- One of two crossed levers of angled-head pliers. Its jaw grips sheet from 0.5 mm and 21.3 mm pipe, and cuts 2 mm hard wire; its tail carries a grip.
- Datum: pivot axis Z; shut line y = 0; tips at x = 50; head faces z = ±5.5. This jaw is at +Y.
- Pivot pin: Ø8.97 from z = −1 to 3.5, then a Ø11.97 head to 5.5.
- Mating lever: joint face z = −1, with a nose of R8.7 about Z beyond it; cutting edge at y = 0, z = −4.92, x = 9 to 26.5; neck beyond z = −0.5.
- Grip: mouth at (−33.3, −14.3), heading 231.5° from +X. Bore 120 mm deep, 10.8 × 9.4 mm narrowing to 3.4 × 5.5; keep 0.2 mm a side free.
- Loads: 60 N·m from the hand; 6 kN on the edge at x = 10.
- One hardening only. 50,000 a year.

The lever needs a hard edge and a strong root from one hardening. As drawn it is 42CrMo4, drop forged, hardened all through and tempered at about 200 °C to 54 HRC, and misses the hard wire. Wire of 1,800 MPa has about 52 HRC, or 550 HV; to stay undented an edge must be about 1.2 times as hard, 660 HV or 58 HRC, and 54 HRC is only 580 HV. The steel must change to a tough tool steel such as 60WCrV7, also forged and hardened once, but tempered at about 180 °C to 59 HRC. It is less forgiving at the root, so first levers must bear the 6 kN and cut 2 mm hard wire without a nick before the batch is hardened.

The cheek fills z = −1 to 5.5. The cutting force acts about 7 mm from its middle and twists it with 43 N·m at 6 kN, so it gets all 6.5 mm. Its bore is 9 mm, with a 12 mm counterbore 2.02 mm deep: 0.03 mm of play across the pin and 0.02 mm along it.

The jaw's shoulder has a radius of 9 mm and clears the other nose by 0.3 mm. The edge is a 90° wedge with a 0.15 mm land. The pocket behind it blends into the root with a radius that grows from 0.5 to about 6 mm, to spare the root a sharp corner.

Eight fine vees grip sheet, and a hollow with four crests grips pipe. The neck starts at z = 0.5, 1 mm clear of the other, then cranks to a tapered shank that fits the grip.

CAD program (CadQuery, mm):

```python
"""Rear lever."""

from math import atan2, cos, degrees, radians, sin, sqrt, tan
import cadquery as cq

FRONT, REAR = 1, -1  # the two levers: the side, along Z, of the cutting edge and the sunken panel
JAW_L, HEAD_W, TIP_W = 50, 29, 3.5
HEAD_T = 11
HEAD_ANGLE, AXIS_OFFSET = 43.5, 22.5  # the handles' axis is turned from the jaws' and passes beside the rivet
FULL_OPEN = 50
DRAFT, PARTING, STOCK = 5, 1.5, 1
JAW_OUTLINE = [(-5.5, -11.5, 3), (10, -8, 7), (10, -STOCK, 1), (JAW_L + STOCK, -STOCK, 1),
               (JAW_L + STOCK, TIP_W, 3.5), (23, HEAD_W / 2, 85)]
NECK_INSIDE = {FRONT: [(-3, HEAD_W / 2, 20), (-37, -0.5, 10)],
               REAR: [(-15.5, HEAD_W / 2, 10), (-22, 8, 4), (-23, 5, 2)]}
NECK_OUTSIDE = {FRONT: [(-39.5, -12.5, 25), (-7, -14.5, 1.5)],
                REAR: [(-22, -11.5, 9), (-7, -13.5, 1.5)]}
CHEEK = [(60, -25, 0), (60, 25, 0), (-19, 25, 0), (-33.5, 0, 5.5), (-21.5, -12.5, 33), (-2, -25, 0)]
BOSS_R, NECK_RELIEF = 18, 0.5  # the joint face is forged proud of the neck
STEP_SLOPE, EDGE_R = 40, 1
CRANK_X, CRANK_L, CRANK_R = {FRONT: -8, REAR: -2}, 6, 3  # the neck swells to the shank's thickness
FACET_Y, FACET_TURN = 3.5, 14
PANEL_X, PANEL_Y, PANEL_L, PANEL_SLANT = 12, 4.5, 13, 25
PANEL_DEPTH, PANEL_DRAFT, PANEL_R = 1.3, 12, 0.8
RIB_PITCH, RIB_W, RIB_H, RIB_R = 5, 1.4, 1.7, 0.5  # a vee, before its crest is rounded
NOSE_R, NOSE_ARC, HEEL_R, THROAT_R = 8.7, 77, 3.5, 0.3
SHOULDER_R, SHOULDER_ARC, SHOULDER_X = NOSE_R + THROAT_R, 28, 5
HEEL_ANGLE = FULL_OPEN + degrees(atan2(HEAD_W / 2 - PARTING * tan(radians(DRAFT)), SHOULDER_X))  # the opening stop
LAP_Z = {FRONT: 1, REAR: -1}  # the joint face: the rear cheek, which a cut twists most, is the thicker one
LAP_R = 1  # the fillet at the shoulder's foot, and the chamfer under the nose that clears it
RELIEF_R, RELIEF_Z = 2.5, {FRONT: -0.5, REAR: -1}  # a ball rounds out the corner where nose, shoulder and pocket meet
END_PLAY = 0.02
JOURNAL_D = 9
COUNTERBORE_D = 12
RIVET_HEAD_H, RIVET_R = 2, 0.3  # the holes' chamfers lead the rivet in and clear its fillets
HEAD_SEAT = HEAD_T / 2 - RIVET_HEAD_H - END_PLAY
JAW_GAP = 0.15  # shut, at the tips: only the cutting edges meet
FINE_X, FINE_PITCH, FINE_COUNT, FINE_ROOT = 48.5, 1.1, 8, 0.7
PIPE_X, PIPE_ROOTS = 34, [(-5, 1.3), (-3, 2.7), (0, 3.4), (3, 2.7), (5, 1.3)]
CUTTER_END, BEVEL_W = 27, 1
FRONT_BEVEL, BACK_BEVEL, EDGE_LAND = 30, 60, 0.15
BLEND_R, POCKET_R, POCKET_L = 0.5, 7, 13  # the back bevel's blend into the nose: at the edge, and so far behind it
EDGE_TO, EDGE_Z = CUTTER_END - BLEND_R, HEAD_T / 2 - BEVEL_W * tan(radians(FRONT_BEVEL))
MOUTH, SPLAY, MOUTH_SLANT = (34, 10), 8, 21  # along and beside the handles' axis
SHANK_L, SHANK_T, SHANK_TAPER = 120, 9, 1
SHANK = [(1, -5, 10), (55, -2.3, 100), (SHANK_L, -1.8, 1.5), (SHANK_L, 1.2, 1.5), (90, 4.3, 100), (-3.5, 5.5, 5)]


def corner_arc(before, corner, after):
    """The start, middle and end of the arc that rounds a corner (x, y, radius)."""
    x, y, radius = corner
    point = cq.Vector(x, y)
    back = (cq.Vector(*before[:2]) - point).normalized()
    ahead = (cq.Vector(*after[:2]) - point).normalized()
    half = back.getAngle(ahead) / 2
    steps = (back * (radius / tan(half)),
             (back + ahead).normalized() * (radius / sin(half) - radius),
             ahead * (radius / tan(half)))
    return [(point + step).toTuple()[:2] for step in steps]


def line_through(corners):
    """Straights and tangent arcs through corners (x, y, radius), closed."""
    line = cq.Workplane()
    for i, corner in enumerate(corners):
        if corner[2]:
            points = corner_arc(corners[i - 1], corner, corners[(i + 1) % len(corners)])
        else:
            points = [corner[:2]]
        line = line.lineTo(*points[0]) if i else line.moveTo(*points[0])
        if corner[2]:
            line = line.threePointArc(*points[1:])
    return line.close().val()


def rounded(corners):
    return cq.Face.makeFromWires(line_through(corners))


def polar(radius, angle):
    return radius * cos(radians(angle)), radius * sin(radians(angle))


def slab(outline, reach, place):
    """An outline extruded both ways, then put in its place."""
    return cq.Workplane(obj=outline).extrude(2 * reach).translate((0, 0, -reach)).val().moved(place)


def seat(side):
    """Where the grip sits on its lever."""
    return (cq.Location((0, 0, 0), (0, 0, 1), 180 - side * HEAD_ANGLE)
            * cq.Location((MOUTH[0], side * AXIS_OFFSET + MOUTH[1], 0), (0, 0, 1), SPLAY))


def drafted(outline, z, draft=DRAFT):
    """An outline drawn from the die's parting to the height z."""
    pad = cq.Workplane(obj=outline).extrude(abs(z - PARTING), taper=draft)
    if z < PARTING:
        pad = pad.mirror("XY")
    return pad.translate((0, 0, PARTING))


def handle_bar(outline, at, crank):
    """Neck and shank: half thickness where the necks cross, a crank before the grip's mouth, then a taper; edges rounded."""
    reach = SHANK_L + 10
    near, far = (SHANK_T / 2 - x * tan(radians(SHANK_TAPER)) for x in (crank, reach))
    profile = rounded([(-reach, NECK_RELIEF, 0), (crank - CRANK_L, NECK_RELIEF, CRANK_R), (crank, -near, CRANK_R),
                       (reach, -far, 0), (reach, far, 0), (crank, near, reach), (-reach, near, 0)])
    place = at * cq.Location((0, 0, 0), (0, 0, 1), MOUTH_SLANT) * cq.Location((0, 0, 0), (1, 0, 0), 90)
    bar = (drafted(outline, HEAD_T / 2)
           .union(drafted(outline, -HEAD_T / 2))
           .intersect(slab(profile, reach, place)))
    body = bar.val()

    def is_wall(face):
        return abs(face.normalAt().z) < sin(radians(2 * DRAFT))

    def is_rim(edge):
        return len({is_wall(face) for face in edge.ancestors(body, "Face").Faces()}) == 2

    return bar.edges().filter(is_rim).fillet(EDGE_R)


def nose_line(start=0, z=0):
    """The cheek's round nose and its heel, from the angle start on."""
    nose, end = polar(NOSE_R, -NOSE_ARC), polar(BOSS_R, -HEEL_ANGLE)
    corner = polar(NOSE_R / cos(radians(HEEL_ANGLE - NOSE_ARC)), -HEEL_ANGLE)
    heel = corner_arc(nose, (*corner, HEEL_R), end)
    return (cq.Workplane(origin=(0, 0, z))
            .moveTo(*polar(NOSE_R, -start))
            .threePointArc(polar(NOSE_R, -(start + NOSE_ARC) / 2), nose)
            .lineTo(*heel[0])
            .threePointArc(heel[1], heel[2])
            .lineTo(*end))


def beside_shoulder(upright, offset=0):
    """The face between the jaw's shoulder, inside which the other lever's nose swings, and an upright."""
    r, x, a = SHOULDER_R - offset, SHOULDER_X - offset, radians(SHOULDER_ARC)
    line = (cq.Workplane()
            .moveTo(r, -2 * STOCK)
            .lineTo(r, 0)
            .threePointArc(polar(r, SHOULDER_ARC / 2), polar(r, SHOULDER_ARC))
            .lineTo(x, (r - x * cos(a)) / sin(a))
            .lineTo(x, BOSS_R)
            .lineTo(upright, BOSS_R)
            .lineTo(upright, -2 * STOCK)
            .close())
    return cq.Face.makeFromWires(line.val())


def panel(side):
    """The room of a jaw's sunken panel, with its two ribs."""
    half, (x, y) = PANEL_L / 2, polar(HEAD_W / 2, 90 + PANEL_SLANT)
    outline = rounded([(-half, 0, PANEL_R), (half, 0, PANEL_R), (x + half, y, PANEL_R), (x - half, y, PANEL_R)])
    room = (cq.Workplane(obj=outline)
            .extrude(PANEL_DEPTH + 2 * STOCK, taper=-PANEL_DRAFT)
            .faces("<Z").edges().fillet(RIB_R))
    rib = rounded([(0, -RIB_H, 0), (RIB_W, 0, 0), (RIB_W / 2, 0, RIB_R),
                   (0, RIB_H, RIB_R), (-RIB_W / 2, 0, RIB_R), (-RIB_W, 0, 0)])
    slant = cq.Location((0, 0, 0), (0, 0, 1), PANEL_SLANT)
    pitch = RIB_PITCH * cos(radians(PANEL_SLANT))
    for along in (-pitch / 2, pitch / 2):
        room = room.cut(slab(rib, HEAD_W, slant * cq.Location((along, 0, 0), (1, 0, 0), 90)))
    room = room.translate((PANEL_X + half, PANEL_Y, HEAD_T / 2 - PANEL_DEPTH))
    return room.mirror("XY") if side == REAR else room


def forging(side):
    """A lever as forged, with stock on its flats, joint and teeth."""
    shank = [(*(seat(side) * cq.Location((x, y, 0))).toTuple()[0][:2], r) for x, y, r in SHANK]
    outline = rounded(JAW_OUTLINE + NECK_INSIDE[side] + shank + NECK_OUTSIDE[side])
    top, far = HEAD_T / 2 + STOCK, 2 * SHANK_L
    behind = outline.intersect(rounded([(0, -far, 0), (0, far, 0), (-far, far, 0), (-far, -far, 0)])).Faces()[0]
    jaw = outline.intersect(beside_shoulder(2 * JAW_L, 1.5 * STOCK)).Faces()[0]
    boss = cq.Face.makeFromWires(cq.Wire.makeCircle(BOSS_R, cq.Vector(0, 0, 0), cq.Vector(0, 0, 1)))
    # A facet along each edge of the jaw's back
    facets = (cq.Workplane("YZ", origin=(3 * STOCK, 0, 0))
              .polyline([(-2, HEAD_T / 2 + 2), (4, HEAD_T / 2 - 4), (4, HEAD_T / 2 + 2)]).close()
              .extrude(-JAW_L - NOSE_R)
              .mirror("XY", union=True)
              .rotate((0, 0, 0), (0, 0, 1), -FACET_TURN)
              .translate((JAW_L, FACET_Y, 0)))
    return (handle_bar(behind, seat(side), CRANK_X[side])
            .union(drafted(outline, top).intersect(drafted(rounded(CHEEK), top + STOCK, STEP_SLOPE)))  # cheek and half the jaw
            .union(drafted(outline, LAP_Z[side] - STOCK).intersect(drafted(boss, -top, STEP_SLOPE)))  # joint face
            .union(drafted(jaw, -top))  # the jaw's other half
            .cut(facets)
            .cut(panel(side)))


def pocket_floor(side):
    """The back bevel: its origin lies where the edge meets the nose, and Z stands on it."""
    return cq.Location((NOSE_R, 0, side * (EDGE_Z - EDGE_LAND)), (1, 0, 0), 90 + side * (90 - BACK_BEVEL))


def pocket(side):
    """The room behind the cutter. The edge is sharp up to the nose; behind it a widening blend carries the jaw's root."""
    length = CUTTER_END - NOSE_R
    sections = []
    for behind, radius in ((-STOCK, BLEND_R), (0, BLEND_R), (POCKET_L, POCKET_R)):
        section = line_through([(0, 0, radius), (length, 0, BLEND_R), (length, HEAD_T, 0), (0, HEAD_T, 0)])
        sections.append(section.moved(pocket_floor(side) * cq.Location((0, -side * behind, 0), (1, 0, 0), 90)))
    x, y = polar(RELIEF_R, 45)
    relief = (cq.Workplane(origin=(SHOULDER_R, 0, RELIEF_Z[side]))
              .moveTo(0, -NOSE_R - RELIEF_R)
              .threePointArc((x, -NOSE_R - y), (RELIEF_R, -NOSE_R))
              .lineTo(RELIEF_R, 0)
              .threePointArc((x, y), (0, RELIEF_R))
              .close()
              .revolve(360, (0, 0, 0), (0, 1, 0)))
    return cq.Workplane(obj=cq.Solid.makeLoft(sections, True)).union(relief)


def lap(side):
    """The room for the other lever's cheek."""
    shoulder = cq.selectors.BoxSelector((0, -2 * STOCK, -STOCK), (SHOULDER_R + STOCK, BOSS_R, STOCK))
    return (cq.Workplane()
            .rect(2 * BOSS_R, 2 * BOSS_R)
            .extrude(-HEAD_T)
            .cut(cq.Workplane(obj=beside_shoulder(JAW_L)).extrude(-HEAD_T))
            .faces(">Z").edges(shoulder).fillet(LAP_R)
            .faces("<X").edges(">Z").fillet(LAP_R)  # the run-out into the neck
            .translate((0, 0, LAP_Z[side])))


def machined(side):
    """A lever without its hole: flats, lap, teeth and cutter."""
    face = JAW_GAP / 2
    # Nose, the edge's land, jaw face, tip, and the vees between the teeth
    mouth = (nose_line(z=-HEAD_T)
             .lineTo(2 * JAW_L, polar(BOSS_R, -HEEL_ANGLE)[1])
             .lineTo(JAW_L, HEAD_W)
             .lineTo(JAW_L, face)
             .lineTo(EDGE_TO, face)
             .lineTo(EDGE_TO, 0)
             .close()
             .extrude(2 * HEAD_T)
             .edges(cq.selectors.NearestToPointSelector((NOSE_R, 0, 0))).fillet(THROAT_R))
    fine = [(FINE_X - k * FINE_PITCH, FINE_ROOT) for k in range(FINE_COUNT)]
    for x, y in fine + [(PIPE_X + x, y) for x, y in PIPE_ROOTS]:
        mouth = mouth.union(cq.Workplane(origin=(x, y - HEAD_T / sqrt(2), -HEAD_T))
                            .polygon(4, HEAD_T * sqrt(2))
                            .extrude(2 * HEAD_T))
    # The cutter's narrow front bevel, and the pocket that is its back bevel
    length = CUTTER_END - NOSE_R
    bevel = slab(rounded([(-length, 0, BLEND_R), (0, 0, BLEND_R), (0, HEAD_T, BLEND_R), (-length, HEAD_T, BLEND_R)]),
                 HEAD_W / 2,
                 cq.Location((CUTTER_END, 0, side * EDGE_Z), (1, 0, 0), side * (90 + FRONT_BEVEL)))
    # The chamfer under the nose, from the relief to the heel
    start = degrees(RELIEF_R / NOSE_R)
    path = nose_line(start, LAP_Z[side]).wire().val()
    across = cq.Plane(origin=(*polar(NOSE_R, -start), LAP_Z[side]), xDir=(0, 0, 1),
                      normal=(*polar(1, -start - 90), 0))
    under_nose = cq.Workplane(across).polygon(4, 2 * LAP_R).sweep(path, transition="transformed")
    return (forging(side)
            .intersect(cq.Workplane().box(3 * SHANK_L, 3 * SHANK_L, HEAD_T))
            .cut(lap(side))
            .cut(mouth)
            .cut(bevel)
            .cut(pocket(side))
            .cut(under_nose))


def is_journal_rim(edge):
    return (edge.geomType() == "CIRCLE"
            and abs(edge.radius() - JOURNAL_D / 2) < 1e-3
            and abs(edge.Center().z - HEAD_SEAT) < 1e-3)


lever = (machined(REAR)
         .copyWorkplane(cq.Workplane(origin=(0, 0, HEAD_T / 2)))
         .cboreHole(JOURNAL_D, COUNTERBORE_D, HEAD_T / 2 - HEAD_SEAT))

result = lever.edges().filter(is_journal_rim).chamfer(RIVET_R)
```
